Radiation from a transceiver's board must not reach the two fibre ports. The only way through is the section round two plastic barrels, and this part has to shut it electrically.

The section, measured from the barrels' axes (6.25 mm apart), reaches 2.25 below and 2.25 above; it is 10.6 wide at the floor and 10.9 at the top, where a lid closes it. Along the barrels there is 1.3 mm between a metal retainer in front and a pair of plastic flanges behind. The part should also push these flanges rearward, to take up their play. The necks it surrounds are 3.2 in diameter, but it must pass over flanges of 4.4 to get there. It slides forward into the section together with the barrels. Up to 70 °C, half a million a year.

It must conduct, give way on every side and stretch over a flange, so I use silicone with a conductive filler. The holes are 3.1 mm, to grip the 3.2 necks, and passing the 4.4 flange stretches them by about 40%.

It is 1.5 mm thick for a gap of 1.3, and that squeeze presses the flanges back. All round it stands 0.12 mm proud of the section, so closing the lid presses it on floor, walls and lid.

The webs outside the holes are only about 0.8 mm wide. Cut from sheet they would tear or wander, so I mould the part, with the parting at its rear face. The outline leans with the housing's walls.

A 0.3 mm chamfer round the front edge leads it in as it slides forward.

The part in OpenSCAD (millimetres):

```openscad
/*
EMI gasket. It grips both necks, pushes the barrels rearward, and shuts the section round them.

x = 0 is its front face, and x points rearward; the barrels' axes lie at z = 5.85.
*/

$fn = 96;

HEIGHT = 8.55;
BACK = 2.1;  // z of the housing's outer face on the floor's side; BELLY is the one on the lid's side
BELLY = BACK + HEIGHT;
SEAM = 8.1;
EDGE_R = 0.4;
DRAFT = 2;
PLAY = 0.1;
PORT_Y = 6.25 / 2;
PORT_Z = 5.85;
NECK_D = 3.2;
CRADLE_HALF = 5.55;
CRADLE_Z = 3.6;
GASKET_T = 1.5;
GASKET_SQUEEZE = 0.2;
GASKET_PROUD = 0.12;
GASKET_HOLE = NECK_D - 0.1;

function half_width(z) = CRADLE_HALF + GASKET_PROUD - (BELLY - z) * tan(DRAFT);

low = CRADLE_Z - GASKET_PROUD;
top = SEAM + GASKET_PROUD;
below = half_width(low);
above = half_width(top);

// Rounded at the two lower corners, sharp at the upper ones
module section() {
    hull() {
        offset(r = EDGE_R)
            offset(delta = -EDGE_R)
                polygon([[-below, low], [below, low], [above, top], [-above, top]]);
        polygon([[-above, top], [0, low + EDGE_R], [above, top]]);
    }
}

// Chamfered all round its front face
module gasket() {
    chamfer = GASKET_SQUEEZE + PLAY;
    hull() {
        linear_extrude(GASKET_T)
            offset(delta = -chamfer)
                section();
        translate([0, 0, chamfer])
            linear_extrude(GASKET_T - chamfer)
                section();
    }
}

module ports() {
    for (y = [PORT_Y, -PORT_Y])
        translate([y, PORT_Z, -GASKET_T])
            cylinder(d = GASKET_HOLE, h = 3 * GASKET_T);
}

// Sections are drawn in y and z, and extruded along x
rotate([90, 0, 90])
    difference() {
        gasket();
        ports();
    }
```
